A small servo needs 30,000 output gears a year, each giving 0.49 N·m at stall. Heights are from the lower bush's thrust face. That bush, bore 5 mm and 3 long, stands below it in a 7.9 collar, with a stop lug 28° wide out to radius 5.1; the collar rises from a deck at −3.7. The upper bush, bore 6, spans 7.2 to 8.3. An 8-tooth pinion, module 0.5, shift +0.25, drives from 9.25 away, at −3.5 to 3.55; above it turns a 12.2 wheel, up to 6.65. A fixed ring, radius 5.4 to 6.3, at 3.3 limits lift. A standard 25-tooth horn, 5.9 across, sits from 8.5 to 11.7, held by a 2 mm thread-forming screw. A sensor shaft, 3 across with a flat 0.9 off-centre that faces the lug at mid-travel, rises to 4.3 and mustn't carry tooth force. Travel must end 155° either way. Air may be damp.

The centre distance gives 2 × 9.25 / 0.5 − 8 = 29 teeth. They carry 0.49 / 0.00725 = 68 N, so the face fills the room above the deck: 6.4 wide, 21 MPa before the form factor. PBT-GF30 is strong and hardly swells in damp, but the tooth roots still need a test at stall.

The wheel is cored from below to 10.6, so the collar reaches up inside it and the bush works almost level with the teeth. A 1.5 web joins rim and shaft. The shaft is about 6 across and can't be thicker, because the 12.2 wheel passes 3.15 from the axis.

A 22° rib inside the rim meets the lug at (360 − 28 − 22) / 2 = 155°. The sensor's socket is 0.3 wider than its shaft at the mouth, and three crush ribs grip only the tip, so the shaft can lean freely. Above it a 1.7 pilot takes the horn screw, inside a spline 3.2 long.

CAD program (CadQuery, mm):

```python
"""Output gear. Z = 0 is the wheel's lower face, 3.3 below the lower bush's thrust face.

Case heights such as TOP_FACE count from the case's bottom face, 13.7 below that thrust face.
"""

from math import acos, cos, degrees, pi, radians, sin, tan
import cadquery as cq

BOTTOM_H = 5
MIDDLE_H = 12.4
TOP_H = 4.6
LOWER_SEAM = BOTTOM_H
UPPER_SEAM = LOWER_SEAM + MIDDLE_H
TOP_FACE = UPPER_SEAM + TOP_H
CORE_DRAFT = 0.5
SKIN = 0.8
DECK_T = 1
ROOT_R = 0.25
LEAD_IN = 0.2
HORN_SCREW_PILOT = 1.7
HUB_TOP = TOP_FACE + 4.6
SPLINE_TEETH = 25
SPLINE_D = 5.9
SPLINE_ROOT_D = 5.4
SPLINE_TOP = HUB_TOP - 1.2
STAGES = [(0.3, 8, 29, 0.14), (0.3, 9, 38, 0.12), (0.4, 8, 29, 0.12), (0.5, 8, 29, 0.1)]
PRESSURE_ANGLE = 20
SHIFTS = [0.25, 0.35, 0.25, 0.25]  # in modules; pinions are shifted outward, wheels inward
TIP_CLEARANCE, ROOT_RISE = 0.2, 0.45  # in modules
OUTPUT_FACE = 6.4
WHEEL_GAP = 0.45
SWEEP_GAP = 0.3
END_PLAY = 0.2


def polar(radius, angle):
    return radius * cos(radians(angle)), radius * sin(radians(angle))


MOTOR_FACE = 16
HIGH_DECK, LOW_DECK = MOTOR_FACE + SKIN, 10
UNDER_DECK = LOW_DECK - DECK_T
THIRD_WHEEL_Z = HIGH_DECK + WHEEL_GAP
OUTPUT_TOP = THIRD_WHEEL_Z - WHEEL_GAP
OUTPUT_Z = OUTPUT_TOP - OUTPUT_FACE
RIM_BORE, WEB_T, STOP_ROOM_H, SHOULDER_D = 10.6, 1.5, 3.6, 6.4
SHOULDER_Z = OUTPUT_Z + STOP_ROOM_H - SWEEP_GAP
LOWER_BUSH_BORE = 5
LOWER_PLAY = 0.04
JOURNAL_L = 2.9
BUSH_BORE = 6
BUSH_L = 1.1
BUSH_PLAY = 0.05
BUSH_Z = TOP_FACE - BUSH_L
STOP_RADII = (4.15, 5.1)
STOP_RIB_ANGLE = 22
POT_PLAY = 0.3
POT_SHAFT_D, POT_FLAT, POT_SHAFT_L, SOCKET_ROOM = 3, 0.9, 9, 0.3
RIB_R = 0.3
RIB_L = 1.7
RIB_GRIP = 0.05
FLAT_RIB_PITCH = 1.6


def upward(z):
    """A workplane at height z that faces up."""
    return cq.Workplane("XY", origin=(0, 0, z))


def downward(z):
    """A workplane at height z that faces down."""
    return cq.Workplane(cq.Plane((0, 0, z), (1, 0, 0), (0, 0, -1)))


def teeth(module, count, shift, backlash, clearance):
    """Involute teeth with fully rounded roots; one tooth points along +X."""
    pitch_r = module * count / 2
    tip_r, root_r = pitch_r + (1 + shift) * module, pitch_r - (1 - shift + clearance) * module
    base_r = pitch_r * cos(radians(PRESSURE_ANGLE))
    involute = lambda r: degrees(tan(acos(base_r / r)) - acos(base_r / r))
    half_tooth = degrees((pi / 2 + 2 * shift * tan(radians(PRESSURE_ANGLE)) - backlash / 2) / count) + involute(pitch_r)
    foot_r = max(base_r, root_r + ROOT_RISE * module)
    radii = [foot_r + (tip_r - foot_r) * (k / 4) ** 1.5 for k in range(5)]
    flank = [(r, half_tooth - involute(r)) for r in radii]
    step, plan = 360 / count, cq.Workplane("XY")
    for middle in (k * step for k in range(count)):
        rising = [polar(r, middle - a) for r, a in flank]
        falling = [polar(r, middle + a) for r, a in reversed(flank)]
        next_foot = polar(foot_r, middle + step - flank[0][1])
        plan = (
            plan.spline(rising)
            .threePointArc(polar(tip_r, middle), falling[0])
            .spline(falling)
            .threePointArc(polar(root_r, middle + step / 2), next_foot)
        )
    return plan.wire()


def wheel_teeth(stage):
    module, _, count, backlash = STAGES[stage]
    return teeth(module, count, -SHIFTS[stage], backlash, TIP_CLEARANCE)


def spline_points():
    step = 360 / SPLINE_TEETH
    corners = [(SPLINE_ROOT_D, -0.39), (SPLINE_D, -0.14), (SPLINE_D, 0.14), (SPLINE_ROOT_D, 0.39)]
    return [polar(d / 2, (k + share) * step) for k in range(SPLINE_TEETH) for d, share in corners]


shoulder, journal_top, top = SHOULDER_Z - OUTPUT_Z, TOP_FACE + END_PLAY - OUTPUT_Z, SPLINE_TOP - OUTPUT_Z
web_top, neck, socket_top = STOP_ROOM_H + WEB_T, BUSH_Z - END_PLAY - OUTPUT_Z, UNDER_DECK + POT_SHAFT_L + SOCKET_ROOM - OUTPUT_Z
journal_r = (BUSH_BORE - BUSH_PLAY) / 2

gear = wheel_teeth(3).extrude(OUTPUT_FACE)

# Cored on both sides of the web; the collar reaches up into the lower side
lower_core = (
    upward(0).circle(RIM_BORE / 2).extrude(STOP_ROOM_H, taper=CORE_DRAFT)
    .faces(">Z").edges().fillet(ROOT_R)
)
upper_core = downward(OUTPUT_FACE).circle(RIM_BORE / 2).extrude(OUTPUT_FACE - web_top, taper=CORE_DRAFT)
gear = gear.cut(lower_core).cut(upper_core)

# Shaft, drafted up to the upper journal
shaft_foot_r = journal_r + (neck - web_top) * tan(radians(CORE_DRAFT))
gear = (
    gear.union(upward(web_top).circle(shaft_foot_r).extrude(neck - web_top, taper=CORE_DRAFT))
    .edges().filter(lambda e: abs(e.Center().z - web_top) < 0.01).fillet(ROOT_R)
    .union(upward(neck).circle(journal_r).extrude(journal_top - neck))
)

# Stop rib, joined to rim and web
rib_h = STOP_ROOM_H + LEAD_IN
rib_end_r = RIM_BORE / 2 + 2 * LEAD_IN
stop_rib = (
    downward(rib_h)
    .polyline([(0, 0), polar(rib_end_r, 180 - STOP_RIB_ANGLE / 2), polar(rib_end_r, 180 + STOP_RIB_ANGLE / 2)])
    .close()
    .extrude(rib_h, taper=CORE_DRAFT)
    .cut(downward(rib_h).circle(STOP_RADII[0]).extrude(rib_h, taper=-CORE_DRAFT))
)
gear = gear.union(stop_rib)

# Thrust shoulder and lower journal
lower_journal = (
    upward(shoulder - JOURNAL_L).circle((LOWER_BUSH_BORE - LOWER_PLAY) / 2).extrude(JOURNAL_L)
    .faces("<Z").edges().chamfer(LEAD_IN)
)
gear = gear.union(upward(shoulder).circle(SHOULDER_D / 2).extrude(SWEEP_GAP)).union(lower_journal)

# Futaba 25T spline, with its lead-in
spline_lead_in = (
    cq.Workplane("XZ")
    .polyline([
        (SPLINE_D / 2 - 1.5 * LEAD_IN, top),
        (SPLINE_D / 2 + LEAD_IN, top - 2.5 * LEAD_IN),
        (SPLINE_D / 2 + LEAD_IN, top),
    ])
    .close()
    .revolve(360, (0, 0), (0, 1))
)
gear = (
    gear.union(upward(journal_top).polyline(spline_points()).close().extrude(top - journal_top))
    .cut(spline_lead_in)
)

# Socket for the potentiometer's shaft, with two crush ribs on the flat and one opposite; pilot hole for the horn screw
socket_z = shoulder - JOURNAL_L
socket_h = socket_top - socket_z
flat_x = POT_FLAT + POT_PLAY / 2
flat_side = (
    cq.Workplane("XZ")
    .polyline([
        (-POT_SHAFT_D, socket_z),
        (flat_x, socket_z),
        (flat_x - socket_h * tan(radians(CORE_DRAFT)), socket_top),
        (-POT_SHAFT_D, socket_top),
    ])
    .close()
    .extrude(POT_SHAFT_D, both=True)
)
socket = (
    upward(socket_z).circle((POT_SHAFT_D + POT_PLAY) / 2).extrude(socket_h, taper=CORE_DRAFT)
    .intersect(flat_side)
)
on_flat = [(POT_FLAT + RIB_R - RIB_GRIP, side * FLAT_RIB_PITCH / 2) for side in (-1, 1)]
crush_ribs = (
    upward(socket_top)
    .pushPoints([*on_flat, (RIB_GRIP - RIB_R - POT_SHAFT_D / 2, 0)])
    .circle(RIB_R)
    .extrude(-RIB_L)
    .faces("<Z").edges().chamfer(LEAD_IN)
)
result = (
    gear.cut(socket)
    .union(crush_ribs)
    .faces(">Z").workplane(origin=(0, 0, top))
    .cskHole(HORN_SCREW_PILOT, HORN_SCREW_PILOT + 2 * LEAD_IN, 90, depth=top - socket_top)
)
```
